We need the stator of a two-phase hybrid stepper motor that steps 1.8 degrees and should hold 0.55 N m.

Everything is measured from the motor's axis and the stator's rear end. The rotor is 26.00 mm across with 50 teeth, and the air gap should be 0.06 mm. Two end caps clamp the stator between seats at 0 and 32.5 mm. They centre on its four corners with lips bored to 50.00 mm, 1 mm deep. Four M3 tie screws pass through on a 31 mm square. The body must enter a 43 mm square pocket.

Each phase has 104 turns of 0.63 mm enamelled wire at 1.68 A, laid by a needle 1.2 mm across. The field reverses with every second step. The wire must not touch bare steel. A moulded insulator lies on each end of the stator, 0.8 mm thick over the poles, and its eight 1.3 mm dowels enter the outer corners of the slots. We build 30,000 motors a year.

A field that reverses all the time would drive eddy currents through solid steel, so the stator is a stack of 65 stamped sheets, 0.5 mm thick, in M400-50A, interlocked in the die.

Eight poles stand 45 degrees apart. The rotor's pitch is 7.2 degrees, so that is 6.25 pitches, and each pole is a quarter pitch on from the last: one 1.8 degree step. Each phase then has four coils of 26 turns. Every pole has five teeth at the rotor's pitch, about 0.6 mm wide, with rounded grooves between.

The poles are 3.9 mm wide. The slots run out to 19 mm, leaving a 2 mm yoke at the flats of the 42 mm square. Openings of 3.1 mm let the needle in. An epoxy coat in the slots keeps the wire off the steel there, and the insulators do so where the turns cross the poles' ends.

The bore is honed to 26.12 mm for the air gap. The corners are then ground true to it at 49.98 mm, so the caps centre on the bore's own axis.

The model, in build123d:

```python
"""Stator."""

from math import cos, radians, sin
from build123d import *

FRAME = 42
STATOR_CORNER_D = 50
STACK_L = 32.5
TIE_PITCH = 31
PLAY = 0.02
M3_CLEAR = 3.4
SHEET, SHEET_EDGE = 0.5, 0.15
POLES, POLE_TEETH, POLE_W, SHOE_R, YOKE_R, SLOT_R, OPENING = 8, 5, 3.9, 14.2, 19, 0.8, 3.1
ROTOR_D, AIR_GAP, ROTOR_TEETH, GROOVE_W, GROOVE_DEPTH = 26, 0.06, 50, 1.05, 0.55
OUTWARD = (Align.MIN, Align.CENTER)
CUT = Mode.SUBTRACT


def polar(r, angle):
    return r * cos(radians(angle)), r * sin(radians(angle))


TIE_HOLES = [(x * TIE_PITCH / 2, y * TIE_PITCH / 2) for x, y in ((1, 1), (-1, 1), (-1, -1), (1, -1))]
POLE_ANGLES = range(0, 360, 360 // POLES)


def frame_outline(corner_d):
    with BuildSketch() as outline:
        Rectangle(FRAME, FRAME)
        Circle(corner_d / 2, mode=Mode.INTERSECT)
        fillet(outline.vertices(), 1)
    return outline.sketch


def slot_outline():
    """The winding slot between the yoke, the first two poles and their shoes."""
    half = 180 / POLES
    with BuildSketch() as slot:
        with BuildLine():
            FilletPolyline(polar(SHOE_R / cos(radians(half)), half), (SHOE_R, POLE_W / 2), (YOKE_R, POLE_W / 2),
                           polar(YOKE_R / cos(radians(half)), half), radius=SLOT_R)
            mirror(about=Plane.XZ.rotated((0, 0, half)))
        make_face()
    return slot.sketch


def slot_openings():
    """The gaps between the shoes, which let the winding needle in; it is 1.2 across."""
    with BuildSketch() as openings:
        with PolarLocations(SHOE_R, POLES, 180 / POLES):
            Rectangle(YOKE_R - SHOE_R, OPENING)
    return openings.sketch


grinding = 0

bore_r, corner_r = ROTOR_D / 2 + AIR_GAP, (STATOR_CORNER_D - PLAY) / 2
span = (POLE_TEETH - 2) * 360 / ROTOR_TEETH
slot = slot_outline()
with BuildPart() as stator:
    with BuildSketch():
        add(frame_outline(2 * (corner_r + grinding)))
    extrude(amount=STACK_L)
    with BuildSketch(Plane.XZ):  # the sheets' rolled and broken edges, as grooves on the corners
        with Locations((corner_r - SHEET_EDGE / 2, STACK_L / 2)), GridLocations(0, SHEET, 1, round(STACK_L / SHEET) - 1):
            Rectangle(SHEET, SHEET_EDGE, align=OUTWARD)
    revolve(axis=Axis.Z, mode=CUT)
    with BuildSketch():
        Circle(bore_r - grinding)
        with PolarLocations(0, POLES):
            add(slot)
        add(slot_openings())
        for pole in POLE_ANGLES:
            with PolarLocations(bore_r, POLE_TEETH - 1, pole - span / 2, span, endpoint=True):
                SlotOverall(2 * GROOVE_DEPTH, GROOVE_W)
        with Locations(TIE_HOLES):
            Circle(M3_CLEAR / 2)
    extrude(amount=STACK_L, mode=CUT)

result = stator.part
```
